We need the piston for a double-acting air cylinder with a 20.03 mm honed barrel, in 30,000 pieces a year. From its front face, which rests on an 11.9 mm spacer hub, the overall length is 9.0 mm; there it meets a urethane stop ring, 15.4 mm outside and 11 mm inside. A 2 mm air drilling in the barrel, centred at 9.0 mm when the rod is in, must not be covered. The piston sits on a 5.98 mm steel spigot whose hollow end reaches 9.1 mm and can be spread; nothing may then touch the stop's plane. It carries a two-way seal 20 x 14 x 2, a split plastic guide ring 2.3 mm wide and 17.85 mm inside, and an O-ring 6 x 1 that seals the spigot. Pressure reaches 1.6 MPa and end blows about 800 N, at up to 500 mm/s.

Low moving mass and close grooves suggest turned 6061-T6. The lands are 19.5 mm across, 0.27 mm clear of the barrel all round, because the guide ring does the running and bare aluminium should not touch the bore. The seal groove is 14 mm at its floor and 2.5 mm wide; the guide ring's groove behind it is 17.85 mm by 2.5 mm.

From 7.6 mm the tail is reduced to 17 mm. The air drilling, which spans 8 to 10 mm, then faces a gap of 1.5 mm, and the tail still covers the whole stop ring.

The bore is reamed 6 H7. At the rear a 90° countersink, 1.5 mm deep, takes the spread spigot below the face; it opens to 9 mm, inside the stop's 11 mm hole. In front a 7.5 mm gland, 1.5 mm deep, squeezes the O-ring by 24 %. Lands, outer grooves and bore are cut in one chucking.

The part in build123d (millimetres):

```python
"""Piston. The face toward the spacer lies on z = 0; the spacer's hub closes the gland of the spigot's O-ring."""

from build123d import *

BORE = 20
EDGE = 0.2  # edge break
LEAD_IN = 0.3
PISTON_D, PISTON_LENGTH, PISTON_BORE, PISTON_LAND = 19.5, 9, 6, 0.9
SPIGOT_GLAND_D, SPIGOT_GLAND_DEPTH = 7.5, 1.5
PISTON_TAIL_D, PISTON_TAIL = 17, 1.4  # air from the rear port passes round it
PISTON_SINK = 1.5  # 90 degree countersink for the rod's flared end
SEAL_GROOVE_D, SEAL_GROOVE_WIDTH = 14, 2.5
WEAR_GROOVE_AT, WEAR_GROOVE_D, WEAR_GROOVE_WIDTH = 2 * PISTON_LAND + SEAL_GROOVE_WIDTH, 17.85, 2.5


def section(points, blends=()):
    """A half section of (radius, z) points, to be revolved about Z; blends are (point, radius)."""
    with BuildSketch(Plane.XZ) as half:
        with BuildLine():
            Polyline(*points, close=True)
        make_face()
        for point, radius in blends:
            fillet(half.vertices().sort_by_distance((*point, 0))[0], radius)
    return half.sketch


def band(d_in, d_out, start, width):
    """The half section of a plain ring or groove."""
    return section([(d_in / 2, start), (d_out / 2, start), (d_out / 2, start + width), (d_in / 2, start + width)])


rim, tail, hole, gland, step = PISTON_D / 2, PISTON_TAIL_D / 2, PISTON_BORE / 2, SPIGOT_GLAND_D / 2, PISTON_LENGTH - PISTON_TAIL
with BuildPart() as piston:
    revolve(section([(gland + EDGE, 0), (rim - EDGE, 0), (rim, EDGE), (rim, step - LEAD_IN), (rim - LEAD_IN, step), (tail, step),
                     (tail, PISTON_LENGTH - EDGE), (tail - EDGE, PISTON_LENGTH), (hole + PISTON_SINK, PISTON_LENGTH), (hole, PISTON_LENGTH - PISTON_SINK),
                     (hole, SPIGOT_GLAND_DEPTH), (gland, SPIGOT_GLAND_DEPTH), (gland, EDGE)]), Axis.Z)
    revolve(band(SEAL_GROOVE_D, BORE, PISTON_LAND, SEAL_GROOVE_WIDTH), Axis.Z, mode=Mode.SUBTRACT)
    revolve(band(WEAR_GROOVE_D, BORE, WEAR_GROOVE_AT, WEAR_GROOVE_WIDTH), Axis.Z, mode=Mode.SUBTRACT)

result = piston.part
```
